This is the foot of a turning pipette stand; 10,000 are needed a year. Heights are from the bench. A column sits on its top at 57.5 mm, 35.6 mm across, with a spigot 30.6 mm across and 7.5 mm long whose floor has four 4 mm holes at 10.5 mm radius. A 10 mm steel spindle rises on the axis from a 110 x 2.5 mm steel plate, top face at 12 mm; the plate has three 3.4 mm holes at 40 mm radius for 2.9 mm screws that reach 7 mm above it. Three adhesive rubber feet, 10 mm across and 6 mm high, go underneath. The loaded stand weighs 1.1 kg, with its centre 21 mm off the axis and an estimated 160 mm up, and must not tip at 5°. Beyond 65 mm radius the top stays below 27 mm, and all within a 210 mm circle. It is wiped with cleaner and ethanol.

Not tipping at 5° needs a tipping line at 21 + 160 × tan 5° = 35 mm. Three feet tip at half their radius, so I set them at 86 mm, under toes that reach 95 mm, for a line at 43 mm. Between the toes a disc of 80 mm radius runs 1 mm above the bench and catches further tilt.

The form is an open shell, which suits injection moulding in ABS: 2.2 mm walls, drafted for a straight pull. Six ribs, three screw bosses and a central post all end on one plane, where the plate seats. The ribs start 0.9 mm thick, to limit sink marks on the top.

The post's bore is 10.1 mm at its upper end and widens downwards, so it guides the spindle 37.5 mm above the plate. The neck holds an 8 mm deep socket with 0.1 mm of play round the spigot. Four 3.6 mm pegs in its floor stop the column turning.

CAD program (build123d, mm):

```python
"""Base, upright. z = 0 is its lower rim, 1 mm above the bench, so heights here are 1 mm less than those from the bench."""

from math import radians, tan
from build123d import *

WALL, RIB = 2.2, 0.9
DRAFT = 1.5
RIB_DRAFT = 0.6
EDGE_R = 1
SOFT_R = 1.5
FIT = 0.1
SCREW_PILOT, PILOT_L, BOSS_D = 2.35, 10, 6
TOES = 3
DISC_R, RIM_R, BENCH_GAP = 80, 2.5, 1
TOE_R, TOE_W, TOE_CORNER, BAND_SWEEP = 95, 33, 2.5, 118
NECK_R, NECK_H = 17.8, 56.5
BAND = [(TOE_R + 3, 6.5), (80, 9.5), (65, 13), (50, 18.3), (37, 25), (27, 34), (21, 43.5), (18.5, 51), (NECK_R, NECK_H)]
DISC = [(DISC_R + 3, 6.5), (60, 12.3), (45, 18), (30, 27)]
SOCKET_R, SOCKET_H, PEGS, PEG_D, PEG_H, PEG_AT = 15.4, 8, 4, 4, 3, 10.5  # keyed seat of the column
POST_R, BOSS_AT = 7.2, 40
FOOT_D, FOOT_H, FOOT_AT = 10, 6, 86
PLATE_SEAT = 11
SPINDLE_D = 10
SNUG_R = (SPINDLE_D + FIT) / 2


def lean(height, angle=RIB_DRAFT):
    """How far a drafted wall moves over its height."""
    return height * tan(radians(angle))


def parallel(points, distance):
    """Points of the curve that runs at a distance to the left of a spline."""
    if not distance:
        return points
    curve = Edge.make_spline([Vector(p) for p in points])
    return [tuple(curve @ (i / 16) + (curve % (i / 16)).rotate(Axis.Z, 90) * distance)[:2] for i in range(17)]


def outline(curve, *corners):
    """A face bounded by a spline, and by straight lines from its end through the corners to its start."""
    with BuildSketch() as face:
        with BuildLine():
            Spline(*curve)
            Polyline(curve[-1], *corners, curve[0])
        make_face()
    return face.sketch


def pin(radius, height):
    """A round boss or core that widens upward by the draft."""
    with BuildPart() as cone:
        Cone(radius, radius + lean(height), height, align=(Align.CENTER, Align.CENTER, Align.MIN))
    return cone.part


def rib(length, height):
    """A rib along +x that thickens upward by the draft."""
    with BuildPart() as web:
        with BuildSketch(Plane.YZ):
            Polygon((-RIB / 2, 0), (RIB / 2, 0), (RIB / 2 + lean(height), height), (-RIB / 2 - lean(height), height), align=None)
        extrude(amount=length)
    return web.part


def curved_edges(part):
    """The edges round the largest revolved curve of a part, without its seam."""
    face = part.faces().filter_by(GeomType.REVOLUTION).sort_by(SortBy.AREA)[-1]
    return ShapeList(e for e in face.edges() if sum(e in f.edges() for f in part.faces()) == 2)


def base_form(inset):
    """The base as a solid: a three-pointed horn on a shallow dome."""
    band, disc = parallel(BAND, inset), parallel(DISC, inset)
    with BuildPart() as form:
        with BuildSketch(Plane.XZ):
            add(outline(band, (0, band[-1][1]), (0, 0), (band[0][0], 0)))
        revolve()
        with BuildSketch() as star:
            with PolarLocations(TOE_R / 2, TOES):
                Rectangle(TOE_R, TOE_W - 2 * inset)
            fillet(star.vertices().sort_by_distance((0, 0))[:TOES], BAND_SWEEP + inset)
            Circle(TOE_R - inset - 0.1, mode=Mode.INTERSECT)
            fillet(star.vertices().filter_by(lambda v: Vector(v).length > DISC_R and abs(v.Y) > 1), TOE_CORNER)
        extrude(amount=NECK_H + 1, taper=DRAFT, mode=Mode.INTERSECT)
        if not inset:
            fillet(curved_edges(form.part).filter_by_position(Axis.Z, 0, NECK_H - 1), SOFT_R)
        with BuildSketch(Plane.XZ) as dome:
            add(outline(disc, (0, disc[-1][1]), (0, 0), (disc[0][0], 0)))
            Polygon((0, 0), (DISC_R - inset, 0), (DISC_R - inset - lean(NECK_H, DRAFT), NECK_H), (0, NECK_H), align=None, mode=Mode.INTERSECT)
            fillet(dome.vertices().sort_by(Axis.X)[-2], max(RIM_R - inset, EDGE_R))
        revolve()
    return form.part


floor = NECK_H - SOCKET_H
with BuildPart() as room:  # the ribbed underside
    add(base_form(WALL))
    split(bisect_by=Plane.XY.offset(floor - WALL), keep=Keep.BOTTOM)
    with Locations((0, 0, PLATE_SEAT)):
        add(pin(POST_R, floor), mode=Mode.SUBTRACT)
        with PolarLocations(0, 2 * TOES):
            add(rib(DISC_R, floor), mode=Mode.SUBTRACT)
        with PolarLocations(BOSS_AT, TOES):
            add(pin(BOSS_D / 2, floor), mode=Mode.SUBTRACT)
    with Locations((0, 0, FOOT_H - BENCH_GAP)), PolarLocations(FOOT_AT, TOES):
        add(pin(FOOT_D / 2 + 0.5, FOOT_H), mode=Mode.SUBTRACT)
with BuildPart() as base:
    add(base_form(0))
    add(room.part, mode=Mode.SUBTRACT)
    with Locations((0, 0, floor)):
        add(pin(SOCKET_R, SOCKET_H), mode=Mode.SUBTRACT)
    with BuildSketch(Plane.XY.offset(floor)):
        with PolarLocations(PEG_AT, PEGS, 180 / PEGS):
            Circle(PEG_D / 2 - 2 * FIT)
    extrude(amount=PEG_H, taper=DRAFT)
    with Locations((0, 0, floor)):  # the post guides the spindle at its upper end
        add(pin(SNUG_R, floor), rotation=(180, 0, 0), mode=Mode.SUBTRACT)
    with BuildSketch(Plane.XY.offset(PLATE_SEAT)):
        with PolarLocations(BOSS_AT, TOES):
            Circle(SCREW_PILOT / 2)
    extrude(amount=PILOT_L, taper=RIB_DRAFT, mode=Mode.SUBTRACT)

result = base.part
```
